A small brushed motor drives a servo's gear train through this pinion at up to 26,000 rpm and 1.45 mN m. The motor's 1 mm shaft ends 2.6 mm above its front face, and a nose round the shaft stands 0.6 mm high. The mating wheel has 46 teeth of module 0.2, shifted -0.4, on an axis 5.5 mm away; its face lies 1.05 to 1.75 mm above the motor's front. The pinion must have 9 teeth. Another wheel passes 3.35 mm above the motor's front. The shop makes 100,000 a year and has no gear hob finer than module 0.3.

With no hob for module 0.2, the teeth come ready-made as drawn brass pinion wire. Each piece is only drilled, broached, chamfered and parted off, which is also the cheapest way at this volume.

The nine teeth are shifted +0.4 to match the wheel. That keeps the 5.5 mm centres, reduces undercut and leaves a 1.46 mm root. The bore is broached to 0.99 mm, 0.01 mm under the shaft, so about 0.23 mm of brass stays under each tooth gap. A heavier press would risk splitting it. Tooth load is only 1.45 / 0.9 = 1.6 N.

At 1.8 mm long and pressed flush with the shaft's end, the pinion covers the wheel's whole face and stops 0.2 mm above the motor's nose. The upper tooth ends are chamfered 0.3 mm, so the wheel slides into mesh from above. The bore has a chamfer below, where the shaft enters.

The model, in OpenSCAD:

```openscad
// Motor pinion. Its teeth are drawn, not hobbed. Its lower end is z = 0, 0.8 mm above the motor's front

$fn = 96;

SHAFT_PRESS = 0.01;
CHAMFER = 0.1;
LEAD_IN = 0.3;
MODULE = 0.2;
TEETH = 9;
SHIFT = 0.4;
PRESSURE_ANGLE = 20;
MOTOR_SHAFT_D = 1;
MOTOR_PINION_L = 1.8;  // pressed on until it is flush with the shaft's end

ARC_STEPS = 12;
eps = 0.01;

pitch_r = MODULE * TEETH / 2;
tip_r = MODULE * (TEETH + 2 + 2 * SHIFT) / 2;
base_r = pitch_r * cos(PRESSURE_ANGLE);
root_r = tip_r - 2.25 * MODULE;
thickness = MODULE * (PI / 2 + 2 * SHIFT * tan(PRESSURE_ANGLE));
bore_r = (MOTOR_SHAFT_D - SHAFT_PRESS) / 2;

function polar(radius, degrees) = radius * [cos(degrees), sin(degrees)];

// Half the angle that a tooth takes up at a radius
function half_tooth(radius) =
    let (slope = acos(min(base_r / radius, 1)))
    (thickness / (2 * pitch_r) + tan(PRESSURE_ANGLE) - tan(slope)) * 180 / PI
        - PRESSURE_ANGLE + slope;

// Points of the arc from a through b to c, less than half a turn
function arc(a, b, c) =
    let (
        u = b - a,
        v = c - a,
        m = a + [v.y * (u * u) - u.y * (v * v), u.x * (v * v) - v.x * (u * u)] / (2 * cross(u, v)),
        p = a - m,
        q = c - m,
        start = atan2(p.y, p.x),
        sweep = atan2(cross(p, q), p * q)
    )
    [for (i = [0:ARC_STEPS]) m + polar(norm(p), start + sweep * i / ARC_STEPS)];

// Involute spur teeth, the first centred on +x.
module gear_outline() {
    flank = [base_r, (2 * base_r + tip_r) / 3, tip_r];
    pitch = 360 / TEETH;
    tip = half_tooth(tip_r);
    gap = pitch / 2 - half_tooth(root_r);

    polygon([
        for (k = [0:TEETH - 1])
            let (
                at = k * pitch,
                rise = [for (r = flank) polar(r, at - half_tooth(r))],
                fall = [for (r = flank) polar(r, at + half_tooth(r))]
            )
            each concat(
                arc(rise[0], rise[1], rise[2]),
                [for (i = [1:ARC_STEPS - 1]) polar(tip_r, at + tip * (2 * i / ARC_STEPS - 1))],
                arc(fall[2], fall[1], fall[0]),
                [for (i = [0:ARC_STEPS]) polar(root_r, at + pitch / 2 + gap * (2 * i / ARC_STEPS - 1))]
            )
    ]);
}

// Chamfers the upper ends of a ring of teeth, so that they slide into mesh.
module break_tips(z, size) {
    rotate_extrude()
        polygon([
            [tip_r - size - eps, z + eps],
            [tip_r + CHAMFER, z - size - CHAMFER],
            [tip_r + CHAMFER, z + eps]
        ]);
}

module pinion() {
    difference() {
        linear_extrude(MOTOR_PINION_L) gear_outline();
        break_tips(MOTOR_PINION_L, LEAD_IN);
        translate([0, 0, -eps])
            cylinder(r = bore_r, h = MOTOR_PINION_L + 2 * eps);
        translate([0, 0, -eps])
            cylinder(r1 = bore_r + 1.5 * CHAMFER + eps, r2 = bore_r, h = 1.5 * CHAMFER + eps);
    }
}

pinion();
```
